- Running track and click ring inside the revolving nosepiece of a microscope; it turns with the aluminium turret. One per instrument, 3,000 a year.
- Datum: turret axis, z downward from the floor of the recess that takes the ring. The recess is 81.6 mm across and 6 mm deep, and the ring is glued into it.
- Twelve 3 mm steel balls run on a 35.1 mm radius with their centres at z 3. A 45° cone carries them from below and inside. A spring presses the turret onto them with 65 N.
- A 2.5 mm pin stands 1.5 mm out of the recess floor at 31.5 mm radius, 45° from a click position.
- A sprung 3 mm ball, 6 to 12 N, presses upward at 38.9 mm radius; its housing ends at z 6.15.
- Four click positions, 90° apart, must repeat for years without wear.

Each ball carries 65/12 = 5.4 N. Straight on the aluminium turret a 3 mm ball would turn that into roughly 1,200 MPa and dent it. So the track is a separate ring of 100Cr6, turned, hardened and ground.

The section is an L. Its flat web, 1.5 mm thick, rests on the balls from above. Its skirt has an inside face at 36.6 mm radius that touches them from outside. With the cone pushing at 45°, the two faces hold the turret both level and centred.

The skirt fills the recess to its full 6 mm, and its lower edge doubles as the click face. Four 120° dimples, 2.4 mm across, lie there at 38.9 mm radius. They are in hard steel too, since the sprung ball always runs on the same circle.

A slot 2.54 mm wide, open to the bore, takes the pin with 0.04 mm of play and sets the clicks to the turret. Outside, the ring has 0.03 mm of play a side. The glue takes up both, so the clicks don't shift.

The model, in CadQuery:

```python
"""Race ring. Here z points up along the turret's axis, and the recess floor lies at z = -8."""

import math
import cadquery as cq


def sin(angle):
    return math.sin(math.radians(angle))


def cos(angle):
    return math.cos(math.radians(angle))


def tan(angle):
    return math.tan(math.radians(angle))


def polar(radius, angle):
    return radius * cos(angle), radius * sin(angle)


SKIRT = -14
RACE_R = 36.6
RACE_Z = -9.5
RING_R, RING_TOP = 40.8, -8  # the hardened race in the turret
RING_BORE, KEY_D, KEY_R, KEY_ANGLE = RACE_R - 5.5, 2.5, 31.5, 45  # a pin sets the ring's clicks to the ports
DETENT_R = 38.9
DIMPLE = 0.8


def turned(profile):
    return cq.Workplane("XZ").polyline(profile).close().revolve(360, (0, 0, 0), (0, 1, 0))


def dimple(ball):
    """A 120 degree dimple for a plunger's ball, in a face at z = 0."""
    r = DIMPLE * ball / 2
    return turned([(0, 0), (r, 0), (0, -r / tan(60))])


RACE_RING = [(RING_BORE, RACE_Z), (RACE_R, RACE_Z), (RACE_R, SKIRT), (RING_R - 0.03, SKIRT), (RING_R - 0.03, RING_TOP), (RING_BORE, RING_TOP)]

ring = turned(RACE_RING)

detent = dimple(3).rotate((0, 0, 0), (1, 0, 0), 180)
for k in range(4):
    ring = ring.cut(detent.translate((*polar(DETENT_R, 90 * k), SKIRT)))

key_slot = (
    cq.Workplane("XY", origin=(0, 0, RACE_Z))
    .center(*polar(KEY_R - 1, KEY_ANGLE))
    .slot2D(2 + KEY_D + 0.04, KEY_D + 0.04, KEY_ANGLE)
    .extrude(RING_TOP - RACE_Z)
)

result = ring.cut(key_slot)
```
